The servomotor that turns a robot on its base drives a large gear beside it. Design the gear on the motor's shaft.

All depths are from the motor's mounting face.
- Shaft: 24 mm, ending at 56 mm, with an M8 thread in its end. A collar of 30 mm reaches to 6 mm. The key is 8 mm wide and stands 3 mm proud.
- Large gear: module 2, 96 straight teeth, 20 mm wide, between 40 and 60 mm deep. Its axis is 121 mm away.
- The motor must come out with this gear on it, through a 110 mm hole.
- Torque up to 27 N·m, both ways, at up to 3,650 rpm, in oil.
- 400 a year.

The centre distance fixes the tooth count: 2 × 121 / 2 − 96 = 25. With a tip diameter of 54 mm the gear passes the 110 mm hole easily.

At 27 N·m the tooth force is 27 / 0.025 = 1,080 N. Over 20 mm of contact that bends the teeth at about 80 MPa, modest for 16MnCr5. Case hardening is there for wear under constant reversing. The gear is turned, hobbed, hardened and ground.

The teeth are 22 mm wide, 1 mm more than their partner at each side, so small errors in height cost no contact. They sit at the far end of a 40 mm hub, 55 mm long in all. The hub rests on the motor's collar and ends 5 mm beyond the shaft, so a washer under the M8 screw clamps the gear and not the shaft.

The keyway runs the full length and leaves 4.8 mm of hub above it.

The model, in build123d:

```python
"""Pinion 1. z = 0 is its toothed end, 61 mm deep from the motor's mounting face, and z runs back towards the motor."""

import math
from typing import NamedTuple
from build123d import *

LEAD_IN = 0.5
KEY_PLAY = 0.03


def polar(r, angle, centre=(0, 0)):
    return centre[0] + r * math.cos(math.radians(angle)), centre[1] + r * math.sin(math.radians(angle))


def corners(width, height, centre=(0, 0)):
    return tuple((centre[0] + a * width / 2, centre[1] + b * height / 2) for a, b in ((-1, -1), (1, -1), (1, 1), (-1, 1)))


class Turned(NamedTuple):
    """Steps (diameter, z of its end) from z = start, the diameters that fit, and the funnel at the bore's far end."""
    outside: tuple
    inside: tuple = ()
    fits: tuple = ()
    start: float = 0
    funnel: float = LEAD_IN


class Teeth(NamedTuple):
    module: float
    count: int
    width: float


class Key(NamedTuple):
    """A DIN 6885 key, sunk so deep in its shaft."""
    shaft: float
    width: float
    height: float
    length: float
    sunk: float


KEY_24 = Key(24, 8, 7, 40, 4)
PINION_TEETH = Teeth(2, 25, 22)
PINION_1 = Turned(((54, 22), (40, 55)), ((24, 55),), (24,))


def outline(points, radius=0):
    with BuildSketch() as sketch:
        Polygon(*points, align=None)
        if radius:
            fillet(sketch.vertices(), radius)
    return sketch.sketch


def step_points(steps, start, sign):
    """Corners (radius, z) of outside (sign 1) or inside (-1) steps, with a lead-in on each edge that stands out."""
    points, z = [], start
    for k, (d, end) in enumerate(steps):
        r = d / 2
        free = [j in (-1, len(steps)) or sign * (d - steps[j][0]) > 2 * LEAD_IN for j in (k - 1, k + 1)]
        points += [(r - sign * LEAD_IN, z), (r, z + LEAD_IN)] if free[0] else [(r, z)]
        points += [(r, end - LEAD_IN), (r - sign * LEAD_IN, end)] if free[1] else [(r, end)]
        z = end
    return points


def half_section(spec):
    inside = step_points(spec.inside, spec.start, -1) or [(0, spec.start), (0, spec.outside[-1][1])]
    if spec.inside:
        r, end = spec.inside[-1][0] / 2, spec.inside[-1][1]
        inside[-2:] = (r, end - spec.funnel), (r + spec.funnel, end)
    return step_points(spec.outside, spec.start, 1), inside


def turned(spec):
    outside, inside = half_section(spec)
    with BuildPart() as piece:
        revolve(Plane.XZ * outline(outside + inside[::-1]), Axis.Z)
    return piece.part


BACKLASH = 0.1


def half_tooth(module, count, r):
    """Half the angle that a 20 degree involute tooth takes at radius r."""
    def involute(radius):
        angle = math.acos(min(1, module * count / 2 * math.cos(math.radians(20)) / radius))
        return math.tan(angle) - angle

    return math.degrees((math.pi * module / 2 - BACKLASH) / (module * count) + involute(module * count / 2) - involute(r))


def tooth_gaps(teeth):
    m, count, _ = teeth
    radii = [m * (count / 2 + h) for h in (-1.25, -0.8, 0, 1.1)]
    with BuildSketch() as gap:
        with BuildLine():
            flanks = [[polar(r, 180 / count + side * (180 / count - half_tooth(m, count, r))) for r in radii] for side in (-1, 1)]
            for flank in flanks:
                Line(*flank[:2])
                ThreePointArc(*flank[1:])
            Line(flanks[0][0], flanks[1][0])
            Line(flanks[0][-1], flanks[1][-1])
        make_face()
    return [Rot(0, 0, 360 * k / count) * gap.face() for k in range(count)]


def keyway_reach(key):
    return key.shaft / 2 + key.height - key.sunk + 0.2


def keyway(key):
    return outline(corners(keyway_reach(key), key.width + KEY_PLAY, (keyway_reach(key) / 2, 0)))


spec = PINION_1
teeth = PINION_TEETH
key = KEY_24

with BuildPart() as gear:
    add(turned(spec))
    extrude(tooth_gaps(teeth), teeth.width, dir=(0, 0, 1), mode=Mode.SUBTRACT)
    if key:
        extrude(keyway(key), spec.outside[-1][1], mode=Mode.SUBTRACT)

result = gear.part
```
